- The visible outer skin of a delivery robot's lower left door leaf, white. An inner panel behind it carries hinges and lock, and is bonded to it.
- Datum: floor under the axle; x right, y rear.
- It continues the robot's curved front: half width 229 to 229.5 mm, nose at y = -269 at 200 mm up, -267 at 350 and -261.5 at 530.
- Opening: z = 233 to 565. The other leaf begins at x = 1.5 and the side shell at y = -118; a 3 mm gap is wanted to both.
- The panel is a pan, open to the front. Its rim, 2.5 mm wide, runs round x = -2.1 to -191 and z = 275 to 557.5 and ends 3.1 mm inside the robot's outer surface; its floor lies 13.5 mm inside. Two 4 mm pegs on it point forward at x = -70, z = 325 and 515, and must fix the skin's place while the adhesive cures.
- Hands push and pull it all day. 3,000 a year.

What shows must be smooth, so the skin carries no hinge or screw: it is a 3 mm ABS shell, painted, with 0.1 mm left for adhesive behind it. It ends at x = -1.5 and y = -121, which gives the two gaps.

The panel's rim stops at x = -191, so the last 100 mm of the skin, from about y = -221 to -121, reach past it. Alone, their free edge gives about 10 mm under a push of 50 N, even when spread over its whole height, which is too soft for a door that hands push and pull all day. So six level ribs, up to 14 mm deep, stiffen the skin from the rim back to y = -150, where they stay 8 mm clear of the hinge's bracket. An upright web joins them and is bonded to the outside of the pan's side wall, since the narrow rim alone would let the skin tilt. The draft of wall and web leaves about 1 mm between them, which a gap-filling acrylic adhesive takes up. Ribs and web are about 1.4 mm thick at their root and lie along the mould's pull.

With the ribs the edge gives about 2.2 mm under the same push: 50 x (40³ / 747 + (100³ - 40³) / 4180) / (3 x 2300). Here 747 and 4180 mm⁴ are the second moments of area of the skin alone and of the skin with ribs of 10 mm, their mean depth. The ribs run out toward the edge, so the last 40 mm count as bare skin.

Two sockets on the inside take the pegs. The upper one is 3 mm longer than wide, upright, and the lower one round. Together they set the skin's height and keep it from turning, yet allow for a small error in the pegs' distance. Each is 4.25 mm wide, so a peg enters freely.

The sockets' walls are only about 1.4 mm thick at their root, under half of the skin, to keep sink marks off the painted face. They point forward, and so does the mould's pull, so no slide is needed. The gate is on the lower edge, where its scar hardly shows.

CAD program (build123d, mm):

```python
"""Lower left door."""

import functools
from build123d import *

WALL = 3
GAP = 3  # round the doors
FLANK = 110  # the flanks are straight this far ahead of and behind the axle
BODY = [(70, 219, 264, 264), (135, 226, 268, 268), (200, 229, 269, 269), (270, 229.5, 268.5, 269), (350, 229.5, 267, 269),
        (440, 229.5, 264.5, 269), (530, 229.5, 261.5, 269), (620, 229.5, 257.5, 269), (710, 229.5, 251.5, 269),
        (790, 228, 244, 269), (860, 223, 235, 268.5), (920, 214, 222, 268), (980, 204, 207, 267)]
SLOT_HIGH = 233
DOOR_SPANS = ((SLOT_HIGH, 565), (589, 938))
MOUTH = -118  # front edge of side shells and liners
DOOR_KNEE, DOOR_CORNER = 858, -168  # above the knee the upper door's edge slants forward
POD_W = 172
POD_H = 60
POD_Z = 932
POD_BACK = -190
LEVELS = (265, 590)
SKIN_PEGS, SKIN_PEG_D, SKIN_SOCKET_H = [(70, 60), (70, 250)], 4, 5  # x and z
RIB_EDGE, RIB_Z = ((191.8, -198), (224.5, -150)), range(285, 546, 52)  # the ribs' inner edge in plan, from the web to where it runs out in the skin
RIB_T, RIB_REACH, RIB_DRAFT = 1, 30, 0.26  # thickness at the inner edge; over the reach, each side widens by the draft of half a degree
AHEAD = (0, -1, 0)


def across(y):
    """An upright plane at y that faces the front: sketches on it are in x and z."""
    return Plane.XZ.offset(-y)


def prism(plane, corners, length):
    return Solid.extrude(Face(Wire.make_polygon([plane.from_local_coords(c) for c in corners])), plane.z_dir * length)


def bow(plane, half, start, end):
    """Control points of the full curve that closes the body in front and behind."""
    return [plane.from_local_coords((half * u, start + (end - start) * v)) for u, v in ((1, 0), (1, 1.32), (0.33, 0.94), (-0.33, 0.94), (-1, 1.32), (-1, 0))]


def ring(sizes, inset=0, sink=0):
    (front, w0, a0, b0), (back, w1, a1, b1) = sizes
    return bow(front.offset(-sink), w0 - inset, a0, b0 + inset) + bow(back.offset(-sink), inset - w1, a1, b1 - inset)


def closed(points):
    nose, tail = Edge.make_bezier(*points[:6]), Edge.make_bezier(*points[6:])
    return Wire([nose, Edge.make_line(nose @ 1, tail @ 0), tail, Edge.make_line(tail @ 1, nose @ 0)])


def outline(z, half, front, rear, inset=0, toe=0):
    """The body in plan. toe narrows it toward the front, for a shell that leaves its mould that way."""
    level = Plane.XY.offset(z)
    return closed(ring(((level, half - toe, -FLANK, -front), (level, half, FLANK, rear)), inset))


@functools.cache
def hull(inset=0, toe=0):
    return Solid.make_loft([outline(*row, inset, toe) for row in BODY])


def pod_notch(play, deeper=0):
    with BuildPart() as notch:
        with BuildSketch(across(POD_BACK + play + deeper)):
            with Locations((0, POD_Z)):
                SlotOverall(POD_W + 2 * play, POD_H + 2 * play)
        extrude(amount=100)
    return notch.part


def pierce(shape, start, way):
    """Where a ray from inside leaves the shape, and the normal there."""
    hits = shape.find_intersection_points(Axis(start, way))
    return max(hits, key=lambda hit: hit[0].dot(Vector(way)))


@functools.cache
def skin_sockets(level):
    """The mouths of the two sockets inside a skin."""
    return [Plane(pierce(hull(WALL), (x, 0, LEVELS[level] + z), AHEAD)[0] + (0, SKIN_SOCKET_H), (1, 0, 0), AHEAD) for x, z in SKIN_PEGS]


def edge_ribs():
    """Level ribs behind the skin's free edge, on a web that is bonded to the outside of the panel's side wall."""
    (x, y), (end_x, end_y) = RIB_EDGE
    tip, root = RIB_T / 2, RIB_T / 2 + RIB_DRAFT
    with BuildPart() as ribs:
        add(prism(Plane.XY.offset(RIB_Z[0] - 5), [(x - root, y - RIB_REACH), (x + root, y - RIB_REACH), (x + tip, y), (x - tip, y)], RIB_Z[-1] - RIB_Z[0] + 10))
        for z in RIB_Z:
            corners = [(y - RIB_REACH, z - root), (y, z - tip), (y, z + tip), (y - RIB_REACH, z + root)]
            section = Face(Wire.make_polygon([Plane.YZ.offset(x).from_local_coords(c) for c in corners]))
            add(Solid.extrude(section, Vector(end_x - x, end_y - y, 0)))
        add(hull(WALL / 2), mode=Mode.INTERSECT)
    return ribs.part


@functools.cache
def door_skin(level):
    low, high = DOOR_SPANS[level]
    edge = [(MOUTH - GAP, DOOR_KNEE - 1), (DOOR_CORNER - GAP, high)] if level else [(MOUTH - GAP, high)]
    with BuildPart() as skin:
        add(hull())
        add(prism(Plane.YZ.offset(GAP / 2), [(-300, low), (MOUTH - GAP, low), *edge, (-300, high)], 300), mode=Mode.INTERSECT)
        add(hull(WALL), mode=Mode.SUBTRACT)
        if level:  # the leaf slides sideways as it leaves the pod
            add(pod_notch(GAP), mode=Mode.SUBTRACT)
        else:
            add(edge_ribs())
        for seat, slot in zip(skin_sockets(level), (0, 3)):  # a hole and a slot take the panel's pegs
            for d, depth, taper, mode in ((SKIN_PEG_D + 2.6, SKIN_SOCKET_H + 1.5, -1, Mode.ADD), (SKIN_PEG_D + 0.25, SKIN_SOCKET_H + 0.2, 1, Mode.SUBTRACT)):
                with BuildSketch(seat):
                    SlotOverall(d + slot, d, rotation=90) if slot else Circle(d / 2)
                extrude(amount=depth, taper=taper, mode=mode)
    return skin.part


result = mirror(door_skin(0), Plane.YZ)
```
